Background: this part closes the terminal box on top of a servo motor. Distances run from the rim's front edge and its centreline.

- Rim: flat metal, 92 mm long, tapering from 144 mm wide at the front to 141 mm at the rear, corner radius 4 mm; the lid must not overhang it
- Four M4 threads, 61 mm to each side, at 11 and 83 mm, 9.3 mm deep
- A soft seal inside the screws pushes up with about 180 N all round; it is squeezed by 1 mm and must keep most of that everywhere
- Height above the rim: 6 mm at most, fasteners included
- Coolant spray; hands and cables brush over it
- 400 a year

The seal decides the thickness. Between screws 122 mm apart, half the lid acts as a beam 45 mm wide under 90 N. At 4 mm of aluminium it bows by about 0.13 mm, an eighth of the squeeze. At 2 mm it would be eight times as limp and lose roughly half of it.

A flat plate needs no forming tool, so the blank is laser cut from 5052-H32, which resists coolant well, and its edge is milled afterwards. The outline follows the rim's taper and stays slightly inside it. The corners have the rim's 4 mm radius, and the top edge is rounded by 1.5 mm for hands and cables.

Four countersunk holes, 4.5 mm through and 9 mm at the top, sink the M4 heads flush. The countersink takes 2.25 mm of the thickness and leaves 1.75 mm below it.

CAD program (OpenSCAD, mm):

```openscad
// Box lid.

$fn = 96;
eps = 0.01;

DRAFT = 1;
LEAN = tan(DRAFT);
CLEARANCE = 4.5;
BOX_W = 144;
BOX_FROM = 2;
BOX_TO = 94;
BOX_R = 4;
REAR_PARTING = 11;
LID_T = 4;
LID_EDGE_R = 1.5;
COUNTERSINK_D = 9;
LID_SCREWS = [for (x = [-61, 61], z = [13, 85]) [x, z]];

// The lid lies a hair inside the box's rim.
front = BOX_W / 2 - 0.3;
rear = BOX_W / 2 - (BOX_TO - REAR_PARTING) * LEAN - 0.3;
lid_from = BOX_FROM + 0.3;
lid_to = BOX_TO - 0.3;

// Centre of a corner's rounding, BOX_R inside the slanting side.
side_slope = (front - rear) / (lid_to - lid_from);
function corner_x(z) = front - (z - lid_from) * side_slope - BOX_R * sqrt(1 + side_slope * side_slope);

LID_HOLES = [for (s = LID_SCREWS) [s[0], -s[1]]];

// A round post with its top edge filleted.
module lid_corner() {
    steps = $fn / 4;
    rotate_extrude()
        polygon(concat(
            [[0, 0], [BOX_R, 0]],
            [for (i = [0:steps])
                let (a = 90 * i / steps)
                [BOX_R - LID_EDGE_R + LID_EDGE_R * cos(a), LID_T - LID_EDGE_R + LID_EDGE_R * sin(a)]],
            [[0, LID_T]]
        ));
}

// Seen from above: X from the rim's centreline, and minus Y rearward from 2 mm ahead of the rim's front edge, so that Z points up.
module lid_body() {
    hull()
        for (z = [lid_from + BOX_R, lid_to - BOX_R], side = [-1, 1])
            translate([side * corner_x(z), -z, 0])
                lid_corner();
}

module countersunk_hole() {
    depth = (COUNTERSINK_D - CLEARANCE) / 2;
    translate([0, 0, -eps])
        cylinder(d = CLEARANCE, h = LID_T + 2 * eps);
    translate([0, 0, LID_T - depth])
        cylinder(r1 = CLEARANCE / 2, r2 = COUNTERSINK_D / 2 + eps, h = depth + eps);
}

module box_lid() {
    difference() {
        lid_body();
        for (p = LID_HOLES)
            translate(p)
                countersunk_hole();
    }
}

box_lid();
```
